Each sample in our 24-port vacuum manifold passes through one of these, from a stopcock above the lid to a needle below it.

Depths are from the lid's top face:
- **Lid:** 7.00 mm reamed bore to 3.5 mm, 1/4-28 thread to 13 mm, then an 8 mm pocket to the underside at 19 mm. The next port is 20 mm away.
- **Needle:** female Luer slip, mouth 4.29 mm, lying 15 mm down. It seats 6 mm deep.
- **Stopcock:** male Luer slip, tip 3.96 mm, seats 6 mm deep from above. Both tapers are 6%.

Keep a clear passage of at least 1.4 mm. The joint with the lid must hold up to 100 kPa of vacuum. Stopcocks and needles are twisted off by hand, and the fitting must stay put. Seating a cartridge pushes down with 25 N.

It meets water, alcohols, acetonitrile, ethyl acetate, hexane and dichloromethane at 5 to 40 °C, and may add nothing to a trace analysis. Volume: 24 x 500 = 12,000 a year.

At 12,000 a year, with two Luers and a thread on each piece, moulding to size beats turning. Medical PP should bear these solvents during a run and has few additives to give the sample; both are to be tested. The mould parts at the flange, so no seam runs along a Luer or the sealing land; a sleeve forms the thread and unscrews.

Under the flange, a land 7.08 mm across narrows to 7.04 and is forced into the lid's 7.00 mm bore. It seals without a separate ring, and its grip keeps the thread from turning when a stopcock is twisted off. An 11 mm hexagon takes the spanner, and its flange passes the 25 N to the lid.

The hub stands 9.5 mm high to hold an 8 mm deep socket, 2 mm deeper than the stopcock goes, so the taper seats before the tip bottoms. The male tip ends 21 mm down, 6 mm inside the needle. The passage is 1.9 mm at its narrowest and widens to 2.3 at the tip, which frees the core pin.

CAD program (CadQuery, mm):

```python
"""Port fitting."""

import math

import cadquery as cq

UNF = (6.35, 0.907)
LEAD = 0.7
EDGE = 0.5
TOOL_DRAFT = 0.22  # a side, over the moulded hub or bore
LUER_TIP, LUER_MOUTH, LUER_TAPER, LUER_L = 3.96, 4.29, 0.06, 8
LID_T = 19
HUB_ROOM_DEPTH = 6
FLANGE_AF, FLANGE_H = 11, 3
HUB_D, HUB_H = 6.6, 9.5
PORT_THREAD_L, PORT_BORE = LID_T - HUB_ROOM_DEPTH, 1.9
LAND_D, LAND_L, LAND_TIGHT = 7, 3, 0.08  # a plug seal under the flange, tight in the reamed lid, which also locks the thread


def revolved(profile):
    """A body of revolution about z from a list of (radius, z)."""
    return cq.Workplane("XZ").polyline(profile).close().revolve(360, (0, 0, 0), (0, 1, 0))


def cone(low_r, high_r, low, high):
    return revolved([(0, low), (low_r, low), (high_r, high), (0, high)])


def luer_cone(tip):
    """Male Luer that points down, from its root to its tip."""
    return [((LUER_TIP + LUER_TAPER * LUER_L) / 2, tip + LUER_L), (LUER_TIP / 2, tip)]


def luer_socket(mouth):
    """Female Luer that opens upward, from its floor to its mouth."""
    return [((LUER_MOUTH - LUER_TAPER * LUER_L) / 2, mouth - LUER_L), (LUER_MOUTH / 2, mouth)]


def hexagon(across_flats, low, high):
    return (
        cq.Workplane("XY")
        .workplane(offset=low)
        .polygon(6, across_flats / math.cos(math.pi / 6))
        .extrude(high - low)
    )


tip, r = -PORT_THREAD_L - LUER_L, UNF[0] / 2
port = (
    hexagon(FLANGE_AF, 0, FLANGE_H)
    .intersect(cone(FLANGE_AF / 2 + 2 * FLANGE_H - EDGE, FLANGE_AF / 2 - EDGE, 0, FLANGE_H))  # sloping shoulder
    .union(cone(HUB_D / 2, HUB_D / 2 - TOOL_DRAFT, FLANGE_H, HUB_H))
    .union(revolved([(0, 0), ((LAND_D + LAND_TIGHT) / 2, 0), ((LAND_D + LAND_TIGHT / 2) / 2, EDGE - LAND_L), (r, -LAND_L),
                     (r, LEAD - PORT_THREAD_L), (r - LEAD, -PORT_THREAD_L), *luer_cone(tip), (0, tip)]))
    .cut(revolved([(0, tip), (PORT_BORE / 2 + TOOL_DRAFT, tip), (PORT_BORE / 2, HUB_H - LUER_L), *luer_socket(HUB_H), (0, HUB_H)]))
)

result = port
```
